The core of a model-car servo carries motor, gears and sensor between two covers, and sheds 2.6 W to air. Datum: middle of the servo's base, x toward the output, z up, mm.

- Covers: outline 40.4 × 20.2, seams z 5.0 and 22.4; eight-sided rooms 17.2 wide about x ±10.1; 2 mm screws at (±17.7, ±7.6); 0.8 cord seals.
- Motor: Ø15 × 15, x −9.9, top z 20.6, M1.6 threads at y ±5.5.
- Sensor: x 10.1, top z 20.6, pilot Ø5 × 1, shaft Ø3, M1.6 screws at radius 7.5, ±135°.
- Bearing: bore 6, x 10.1, z 25.4–27.9, 150 N.
- Bushes: Ø3.54 × 1.7, flanges on z 23.4 (x −0.9) and 27.8 (x −9.9).
- First wheel: Ø15.4, x −0.9, z 23.8–24.8, enters sideways; meets the motor's Ø3.8 pinion.
- Second wheel: bore Ø6.8 about x −9.9, z 25.25–28.2.
- Board: top z 3.6. Grommet opening: 5.6 × 2.8, z 4.5, output end.
- 3,000 a year.

Heat and a 150 N bearing load call for metal: 6061-T6, milled from a block in two set-ups and anodised.

From below come the 15.04 mm motor bore and the sensor's bay. From above comes a deck 4 mm thick, with a 5.99 mm post for the bearing. A trough down to z 23.4 takes the first wheel from the side.

The upper bush at x −9.9 must stand over the motor pinion, so a 6.4 mm hood carries it. The hood clears the second wheel's bore by 0.2 mm, and a 1.8 mm high window lets the first wheel reach the pinion.

Spigots 0.08 mm smaller per side than the covers' rooms locate both covers. A 0.15 mm groove keeps the lower seal on its lip.

Six outside slots, cut last, add about a third to the side area. At 0.8 mm deep they leave 1.78 mm of wall at the motor, and 0.6 mm beside the screw holes.

CAD program (build123d, mm):

```python
"""Middle case."""

import math
from build123d import *

LENGTH, WIDTH, CORNER_R = 40.4, 20.2, 1.0  # standard servo bay
LOWER_SEAM = 5.0
UPPER_SEAM = 22.4
SHAFT_X = 10.1
LEAD_IN = 0.3
EDGE_BREAK = 0.15
ROOM = 8.6  # half width of the eight-sided room in both covers
SPIGOT, BAY = ROOM - 0.08, 7.6  # half widths of the middle case's spigots and of its inside
ROOM_CORNER = 4.25  # a room's corner radius is its half width less this
SCREW_X, SCREW_Y = 17.7, 7.6  # case screws
SCREW_CLEAR_D = 2.2
SCREW_SPOTS = [(sx * SCREW_X, sy * SCREW_Y) for sx in (-1, 1) for sy in (-1, 1)]
FIN_Z, FIN_PITCH, FIN_SLOT, FIN_COUNT, FIN_END_X = 6.4, 2.0, 1.2, 6, 14.0
FIN_DEPTH, FIN_CUTTER_D = 0.8, 6.0
FIN_RUN_X = FIN_END_X + math.sqrt(FIN_DEPTH * (FIN_CUTTER_D - FIN_DEPTH))  # where a slot is at full depth
LIP_Z, DECK_UNDER, DECK = 3.6, 20.6, 24.6
TROUGH, TROUGH_END_X = 23.4, 7.05  # across the deck, for the first wheel
BAY_X = -5.5  # the electronics bay opens into the motor's bore here
HOOD_D, HOOD_TOP, HOOD_BORE_D, HOOD_BORE_TOP = 6.4, 27.8, 4.2, 25.5  # carries the second gear's lower bush over the motor pinion
WINDOW_H, WINDOW_OFFSET = 1.8, 1.15  # the trough undercuts the hood
POST_FOOT_D, POST_BORE_D = 6.9, 3.2  # carries the lower bearing
SMALL_D = 1.6
SMALL_CLEAR_D, SMALL_SEAT_D, SMALL_SEAT_DEPTH = 1.8, 3.4, 2.6
MOTOR_PINION, FIRST_WHEEL = (0.3, 10, 0.3, 0.02), (0.3, 50, -0.3, 0.02)
THIRD_PINION, OUTPUT_WHEEL = (0.4, 15, 0.3, 0.01), (0.4, 40, -0.3, 0.01)
CENTRE_X = SHAFT_X - OUTPUT_WHEEL[0] * (OUTPUT_WHEEL[1] + THIRD_PINION[1]) / 2
MOTOR_X = CENTRE_X - FIRST_WHEEL[0] * (FIRST_WHEEL[1] + MOTOR_PINION[1]) / 2
FLOAT = 0.1
BUSH_D = 3.5
BUSH_L = 1.7
BUSH_SEAT_DEPTH = BUSH_L + FLOAT  # a bush stops on its flange, the centre pin on the seat's floor
HOOD_SEAT_D = BUSH_D + 0.02
BUSH_SEATS = [(CENTRE_X, TROUGH, BUSH_D), (MOTOR_X, HOOD_TOP, HOOD_SEAT_D)]  # in the middle case: x, mouth, diameter
BEARING_BORE = 6
OUTPUT_Z = 25.4
POST_D = BEARING_BORE - 0.01
POST_TOP = HOOD_TOP
GLAND_H = 1.0
LIP_GROOVE = 0.15
MOTOR_L = 15.0
MOTOR_BORE_D = 15.04
MOTOR_SCREW_Y = 5.5
MOTOR_Z = DECK_UNDER - MOTOR_L
POT_PILOT_H = 1.0
POT_LUG_R = 7.5
POT_LUG_ANGLE = 135
POT_SEAT_D = 5.05
POT_LUGS = [(POT_LUG_R * math.cos(math.radians(a)), POT_LUG_R * math.sin(math.radians(a))) for a in (POT_LUG_ANGLE, -POT_LUG_ANGLE)]
LEAD_Z = LOWER_SEAM - GLAND_H / 2
GROMMET_W = 5.6
GROMMET_H = 2.8
UP = (Align.CENTER, Align.CENTER, Align.MIN)


def level(z):
    return Plane.XY.offset(z)


def facing_down(z):
    return Plane((0, 0, z), x_dir=(1, 0, 0), z_dir=(0, 0, -1))


def room_corners(half):
    """The eight corners of a room whose ends wrap the output gear and the motor."""
    short = half * math.tan(math.radians(22.5))
    right = [(SHAFT_X + short, -half), (SHAFT_X + half, -short), (SHAFT_X + half, short), (SHAFT_X + short, half)]
    return right + [(-x, -y) for x, y in right]


def bay_corners():
    return room_corners(BAY)[:4] + [(BAY_X, BAY), (BAY_X, -BAY)]


def rounded(corners, radius):
    with BuildSketch() as sketch:
        Polygon(*corners, align=None)
        fillet(sketch.vertices(), radius)
    return sketch.sketch


def room(half):
    return rounded(room_corners(half), half - ROOM_CORNER)


def lead_notch():
    """The opening for the grommet's waist, two thirds in the bottom cover and one third in the middle case."""
    with BuildSketch(Plane.YZ.offset(SHAFT_X + BAY - 1)) as sketch:
        with Locations((0, LEAD_Z)):
            Rectangle(GROMMET_W, GROMMET_H)
    return sketch.sketch


floor_r = WIDTH / 2 - FIN_DEPTH - SCREW_Y
with BuildPart() as case:
    with BuildSketch(level(LOWER_SEAM)):
        RectangleRounded(LENGTH, WIDTH, CORNER_R)
    extrude(amount=UPPER_SEAM - LOWER_SEAM)
    chamfer(case.edges().group_by(Axis.Z)[0] + case.edges().group_by(Axis.Z)[-1], EDGE_BREAK)
    # Spigots that locate the covers; the upper one is the gear deck
    extrude(level(UPPER_SEAM) * room(SPIGOT), amount=DECK - UPPER_SEAM)
    chamfer(case.edges().group_by(Axis.Z)[-1], LEAD_IN)
    extrude(level(LIP_Z) * room(SPIGOT), amount=LOWER_SEAM - LIP_Z)
    chamfer(case.edges().group_by(Axis.Z)[0], EDGE_BREAK)
    # Groove that keeps the gasket on the lip
    with BuildSketch(facing_down(LOWER_SEAM)):
        add(room(ROOM))
        add(room(SPIGOT - LIP_GROOVE), mode=Mode.SUBTRACT)
    extrude(amount=GLAND_H, mode=Mode.SUBTRACT)
    # Fin slots: the lowest runs all round, the others wrap the ends and run out along the sides
    with BuildSketch(level(FIN_Z)):
        Rectangle(LENGTH + 2, WIDTH + 2)
        RectangleRounded(LENGTH - 2 * FIN_DEPTH, WIDTH - 2 * FIN_DEPTH, floor_r, mode=Mode.SUBTRACT)
    extrude(amount=FIN_SLOT, mode=Mode.SUBTRACT)
    with BuildSketch(*[level(FIN_Z + k * FIN_PITCH) for k in range(1, FIN_COUNT)]):
        Rectangle(LENGTH + 2, WIDTH + 2)
        RectangleRounded(LENGTH - 2 * FIN_DEPTH, WIDTH - 2 * FIN_DEPTH, floor_r, mode=Mode.SUBTRACT)
        Rectangle(2 * FIN_RUN_X, WIDTH + 2, mode=Mode.SUBTRACT)
        with GridLocations(2 * FIN_RUN_X, WIDTH - 2 * FIN_DEPTH + FIN_CUTTER_D, 2, 2):
            Circle(FIN_CUTTER_D / 2)
    extrude(amount=FIN_SLOT, mode=Mode.SUBTRACT)
    # Hood for the second gear, post for the lower bearing, and between them the first wheel's trough
    with Locations((MOTOR_X, 0, DECK)):
        Cylinder(HOOD_D / 2, HOOD_TOP - DECK, align=UP)
    with Locations((SHAFT_X, 0, DECK)):
        Cylinder(POST_FOOT_D / 2, OUTPUT_Z - DECK, align=UP)
        Cylinder(POST_D / 2, POST_TOP - DECK, align=UP)
    chamfer(case.edges().group_by(Axis.Z)[-1], LEAD_IN)
    with Locations((MOTOR_X + WINDOW_OFFSET, 0, TROUGH)):
        Box(CENTRE_X - MOTOR_X, WIDTH, WINDOW_H, align=(Align.MIN, Align.CENTER, Align.MIN), mode=Mode.SUBTRACT)
    with Locations((CENTRE_X, 0, TROUGH)):
        Box(TROUGH_END_X - CENTRE_X, WIDTH, POST_TOP - TROUGH, align=(Align.MIN, Align.CENTER, Align.MIN), mode=Mode.SUBTRACT)
    # From below: room over the board, electronics bay, motor bore and the grommet's notch
    extrude(level(LIP_Z) * room(BAY), amount=MOTOR_Z - LIP_Z, mode=Mode.SUBTRACT)
    extrude(level(MOTOR_Z) * rounded(bay_corners(), BAY - ROOM_CORNER), amount=MOTOR_L, mode=Mode.SUBTRACT)
    with Locations((MOTOR_X, 0, MOTOR_Z)):
        Cylinder(MOTOR_BORE_D / 2, MOTOR_L, align=UP, mode=Mode.SUBTRACT)
        Cylinder(HOOD_BORE_D / 2, HOOD_BORE_TOP - MOTOR_Z, align=UP, mode=Mode.SUBTRACT)
    extrude(lead_notch(), amount=WIDTH / 2, mode=Mode.SUBTRACT)
    # Seats of the bushes, the motor's screws and the sensor, and the case screws' holes
    for x, z, diameter in BUSH_SEATS:
        with Locations((x, 0, z)):
            CounterSinkHole(diameter / 2, diameter / 2 + EDGE_BREAK, BUSH_SEAT_DEPTH, 90)
    with Locations((MOTOR_X, 0, DECK)), GridLocations(0, 2 * MOTOR_SCREW_Y, 1, 2):
        CounterBoreHole(SMALL_CLEAR_D / 2, SMALL_SEAT_D / 2, SMALL_SEAT_DEPTH, DECK - DECK_UNDER)
    with Locations((SHAFT_X, 0, DECK_UNDER)):
        Cylinder(POT_SEAT_D / 2, POT_PILOT_H + 0.2, align=UP, mode=Mode.SUBTRACT)
        Hole(POST_BORE_D / 2)
        with Locations(*POT_LUGS):
            Hole(SMALL_D / 2)
    with Locations(*SCREW_SPOTS):
        Hole(SCREW_CLEAR_D / 2)

result = case.part
```
